Position a video unit above a quadcopter's flight board and cushion it. The datum is the centre of the plane on which the holder stands; x is aft, sizes in mm.

It stands on four posts at (±21.3, ±8.4), each 3.5 across with an M2 thread. The unit is 32.5 long, 30.5 wide and 14.5 high, weighs 28 g and runs hot. It has M1.6 threads, 3 deep, in its underside on a 25.5 square. Plugs enter its front and rear faces, so both ends stay open. The harness and two antenna leads come down behind it and must be tied there.

Four propellers turn round it, centred at (±41.4, ±41.4), with tips at radius 31.8 and height 2.4. A hard landing is about 12 g, or 3.3 N on the unit. 2,000 a year.

The propellers leave little room at the corners, so the frame is thin there: uprights 1.9 mm thick end at (16.3, 17.4) and clear the tips by about 3 mm.

TPU cushions the unit, and 2,000 a year justify a mould. A 2.5 mm floor spreads into four ears for the posts and has holes for the unit's own screws. The unit slides in from the front, with 0.15 mm free on each side at the floor.

Two rails with inward lips and two cross bars pass over it with 0.2 mm of play, so the soft frame can't open under a landing. Between the uprights the sides are open for 25 mm, and the floor has a 19 x 25 mm window, both to let heat out.

Behind the unit stands a cleat 10 mm high for the leads' tie. One slide, drawn out at the front, forms the whole room including the underside of the lips, so nothing is stripped off the tool.

The part in build123d (millimetres):

```python
"""Video holder. A cage round the video unit: a floor with four ears that stand on the posts, four uprights, two rails and two bars."""

import math
from build123d import *

DRAFT = 1
M2_CLEAR, M16_CLEAR = 2.2, 1.8
POST_AT = (21.3, 8.4)
UNIT = (32.5, 30.5, 14.5)
UNIT_SQUARE = 25.5  # M1.6
FLOOR_T, EAR_D = 2.5, 6
FLOOR_GAP = (19, 25)
SIDE_IN, SIDE_T = 15.4, 2
RAIL_L, RAIL_H, RAIL_LIP, RAIL_R = 36.5, 4, 1.7, 1.5
SIDE_WINDOW_L = 25
BAR_AT, BAR_W, BAR_T = 6.3, 3, 2
BAR_UNDER = FLOOR_T + UNIT[2] + 0.2
HOLDER_H = BAR_UNDER + BAR_T + 0.4
CLEAT_T, CLEAT_W, CLEAT_H = 2.4, 5.4, 10  # the harness and the antenna leads are tied to it


def lean(height, angle=DRAFT):
    return height * math.tan(math.radians(angle))


POSTS = GridLocations(2 * POST_AT[0], 2 * POST_AT[1], 2, 2).local_locations
UNIT_SCREWS = GridLocations(UNIT_SQUARE, UNIT_SQUARE, 2, 2).local_locations


def unit_pocket(front):
    """The room of the video unit, which slides in from the front, under the lips of the rails."""
    with BuildPart() as pocket:
        with BuildSketch(Plane.YZ.offset(RAIL_L / 2)):
            with Locations((0, FLOOR_T)):
                Trapezoid(2 * SIDE_IN + 2 * lean(UNIT[2], DRAFT / 2), BAR_UNDER - FLOOR_T, 90 + DRAFT / 2, align=(Align.CENTER, Align.MIN))
        extrude(amount=-RAIL_L / 2 - front)
    return pocket.part


outside, upright = SIDE_IN + SIDE_T, (UNIT[0] - SIDE_WINDOW_L) / 2
with BuildPart() as holder:
    with BuildSketch(Plane.XZ.offset(-outside)):
        with Locations((0, HOLDER_H - RAIL_H / 2)):
            RectangleRounded(RAIL_L, RAIL_H, RAIL_R)
    extrude(amount=SIDE_T + RAIL_LIP)
    fillet(holder.faces().sort_by(Axis.Y)[-1].edges().group_by(Axis.Z)[-1], 0.8)
    with BuildSketch(Plane.XY.offset(HOLDER_H - RAIL_H)):
        with Locations((0, outside - upright / 2)), GridLocations(SIDE_WINDOW_L + upright, 0, 2, 1):
            RectangleRounded(upright, upright, 0.8)
    extrude(amount=HOLDER_H - RAIL_H, dir=(0, 0, -1), taper=DRAFT / 2)
    mirror(about=Plane.XZ)
    with BuildSketch(Plane.XZ) as bars:
        with Locations((0, BAR_UNDER)), GridLocations(2 * BAR_AT, 0, 2, 1):
            Rectangle(BAR_W, BAR_T, align=(Align.CENTER, Align.MIN))
        fillet(bars.vertices().group_by(Axis.Y)[-1], 0.6)
    extrude(amount=SIDE_IN, both=True)
    with BuildSketch():
        RectangleRounded(UNIT[0] - 1, UNIT[1], 1)
        with GridLocations(0, 2 * POST_AT[1], 1, 2):
            SlotCenterToCenter(2 * POST_AT[0], EAR_D)
        Rectangle(RAIL_L / 2 + CLEAT_T, 2 * POST_AT[1], align=(Align.MIN, Align.CENTER))
        RectangleRounded(*FLOOR_GAP, 1.5, mode=Mode.SUBTRACT)
    extrude(amount=FLOOR_T)
    with BuildSketch(Plane.XY.offset(FLOOR_T)):
        with Locations((RAIL_L / 2, 0)):
            Rectangle(2 * CLEAT_T, CLEAT_W)
    extrude(amount=CLEAT_H - FLOOR_T, taper=DRAFT)
    add(unit_pocket(RAIL_L), mode=Mode.SUBTRACT)
    with Locations(POSTS):
        Hole(M2_CLEAR / 2, FLOOR_T)
    with Locations(UNIT_SCREWS):
        Hole(M16_CLEAR / 2, FLOOR_T)

result = holder.part
```
